Design the beam that carries both rear castors of an indoor towing robot and rocks, so that all wheels stay on an uneven floor.

The datum is the top of the castors' plates, midway between them:
- Castors 155 mm to each side. Each has four M8 bolts, 61.5 mm apart along the beam and 51.5 mm across it.
- A steel pivot sleeve, 24 mm outside and 104 mm long, crosses the beam 26 mm up and is welded in.
- The beam rocks 2° each way. Stops meet its underside 74 to 77 mm from the middle.
- Ceiling: 60 mm, but only 25 mm beyond 163 mm from the middle, also when rocked.
- Worst steady load: 220 N on one castor, whose wheel trails by 30 mm and can swivel that far outward, with the opposite stop then bearing 530 N. Sills add lengthwise knocks.
- 40 a year.

A channel with its flanges up does everything in one bent sheet: a flat base for the castors, and two walls for the sleeve. I use 3 mm S235, laser-cut and bent, 98 mm wide and 396 mm long. The sleeve stands 3 mm out of each flange, which leaves room for a weld.

The ceiling sets the flanges at the ends. They are 17 mm high, and at 2° the end rises to about 24 mm, 1 mm under the limit. Toward the middle they climb from 110 mm out to 48 mm high, which leaves steel all round the 24.4 mm sleeve holes. A slope with 20 mm radii avoids a sudden step where a knock would bend them.

Where the flanges are lowest inboard of the castor, 110 mm out, the load's lever is 75 mm with the wheel swivelled outward, and 220 N × 75 mm makes 16.5 N·m. On a section modulus of about 460 mm³ that is 36 MPa. The knocks, not the weight, decide the strength.

CAD program (FreeCAD, mm):

```python
"""Rocker beam."""

import FreeCAD as App
import Part
from FreeCAD import Vector

LEFT, RIGHT = -1, 1
SIDES = (LEFT, RIGHT)
CLEAR = {3: 3.4, 4: 4.5, 5: 5.5, 6: 6.6, 8: 9.0}  # clearance holes
STEEL = 3
CASTOR_Y = 155
CASTOR_H = 100
CASTOR_BOLTS = (51.5, 61.5)
ROCKER_Z = 126
BEAM_W, BEAM_L, BEAM_FLANGE, BEAM_EAR, BEAM_TAPER = 98, 396, 17, 22, 110
SLEEVE_D = 24


def trough(width, length, height, z, radius):
    """A block standing on z, with its two long bottom edges rounded."""
    block = Part.makeBox(width, length, height, Vector(-width / 2, -length / 2, z))
    edges = [e for e in block.Edges
             if abs(e.CenterOfMass.y) < 0.01 and abs(e.CenterOfMass.z - z) < 0.01]
    return block.makeFillet(radius, edges)


def grid(dx, dy):
    return [(a * dx / 2, b * dy / 2) for a in SIDES for b in SIDES]


def around(centres, offsets):
    return [(x + dx, y + dy) for x, y in centres for dx, dy in offsets]


eye = ROCKER_Z - CASTOR_H

# The bent sheet: inner radius STEEL, outer radius 2 * STEEL
beam = trough(BEAM_W, BEAM_L, 60, 0, 2 * STEEL)
beam = beam.cut(trough(BEAM_W - 2 * STEEL, BEAM_L + 20, 60, STEEL, STEEL))

# The side outline, as (y, z)
half = [(BEAM_L / 2, 0), (BEAM_L / 2, BEAM_FLANGE), (BEAM_TAPER, BEAM_FLANGE), (25, eye + BEAM_EAR)]
points = half + [(-y, z) for y, z in half[::-1]]
wire = Part.makePolygon([Vector(-BEAM_W, y, z) for y, z in points + points[:1]])
side = Part.Face(wire).extrude(Vector(2 * BEAM_W, 0, 0))
for radius, corners in ((20, half[2:]), (3, half[1:2])):
    edges = [e for e in side.Edges
             if abs(e.CenterOfMass.x) < 0.01
             and any(abs(abs(e.CenterOfMass.y) - y) < 0.01 and abs(e.CenterOfMass.z - z) < 0.01
                     for y, z in corners)]
    side = side.makeFillet(radius, edges)
beam = beam.common(side)

holes = [Part.makeCylinder((SLEEVE_D + 0.4) / 2, BEAM_W + 2, Vector(-BEAM_W / 2 - 1, 0, eye), Vector(1, 0, 0))]
for x, y in around([(0, side_y * CASTOR_Y) for side_y in SIDES], grid(*CASTOR_BOLTS)):
    holes.append(Part.makeCylinder(CLEAR[8] / 2, STEEL + 2, Vector(x, y, -1)))
beam = beam.cut(holes)

result = beam.removeSplitter()
Part.show(result)
```
